A chiller's bath of about 4 litres empties through its lowest point and then forward to a valve. This part makes the turn. It has to let the bath run empty, stay tight for the life of the machine at -15 to 30 °C, and carry only the liquid's own head, up to 0.02 bar.

Measure from the drain hole's axis and the inside of the tank's floor. The tank is 0.8 mm stainless steel with a 10.1 mm hole. The hose to the valve runs level, 19 mm below the datum. It is silicone, 10 mm inside and 15 mm outside, and begins 28 mm forward of the hole. A stainless hose nipple, 10 mm outside, 8 mm bore and 12 mm long, continues our part, with its tip 43 mm forward.

The foam under the tank has a tunnel that narrows upward; against the tank's floor it is 21.6 mm wide and ends 7.8 mm behind the hole's axis. A steel deck lies 32.5 mm below the datum. Quantity: 2,000 a year.

I bend this from 10 x 1 mm stainless tube. It fits the hole, matches the nipple's 8 mm bore without a step, and welds to both.

The upper end finishes flush with the inside of the floor. If it stood proud, a ring of old liquid would stay in the bath.

The height sets the bend. There are 19 mm from the floor to the hose's axis, so a radius of two diameters, 20 mm, would not fit. I take 15 mm. That leaves 4 mm of straight tube at the top, enough to pass the 0.8 mm floor and take the weld.

The level leg is 31 mm to the corner, of which 16 mm is straight. The hose covers its last 3 mm and the nipple. Below the tube 8.5 mm stays free above the deck, so the hose, 15 mm outside, also clears it.

The model, in FreeCAD:

```python
"""Drain elbow, placed as in the machine: the drain hole's axis meets the inside of the floor at (0, 131, 260); forward is -Y, up is +Z."""

import FreeCAD as App
import Part
from FreeCAD import Vector

TANK_H = 140
COVER_Z = 402
GASKET_ROOM = 2
TANK_Z = COVER_Z - GASKET_ROOM
DRAIN_Y = 131
DRAIN_Z = 241
DRAIN_ELBOW = ([(0, DRAIN_Y, TANK_Z - TANK_H), (0, DRAIN_Y, DRAIN_Z), (0, 100, DRAIN_Z)], 10, 1, 15)


def bent_rod(corners, r, radius):
    """Round rod through three corners, with a square bend at the middle one."""
    start, corner, end = [Vector(*c) for c in corners]
    u = (start - corner).normalize()
    v = (end - corner).normalize()
    p = corner + u * radius
    q = corner + v * radius
    disc = Part.Face(Part.Wire(Part.makeCircle(r, p, u * -1)))
    bend = disc.revolve(p + v * radius, v.cross(u), 90)
    leg_1 = Part.makeCylinder(r, (start - p).Length, p, u)
    leg_2 = Part.makeCylinder(r, (end - q).Length, q, v)
    return bend.multiFuse([leg_1, leg_2]).removeSplitter()


def bent_tube(corners, d, wall, radius):
    return bent_rod(corners, d / 2, radius).cut(bent_rod(corners, d / 2 - wall, radius))


result = bent_tube(*DRAIN_ELBOW)
Part.show(result)
```
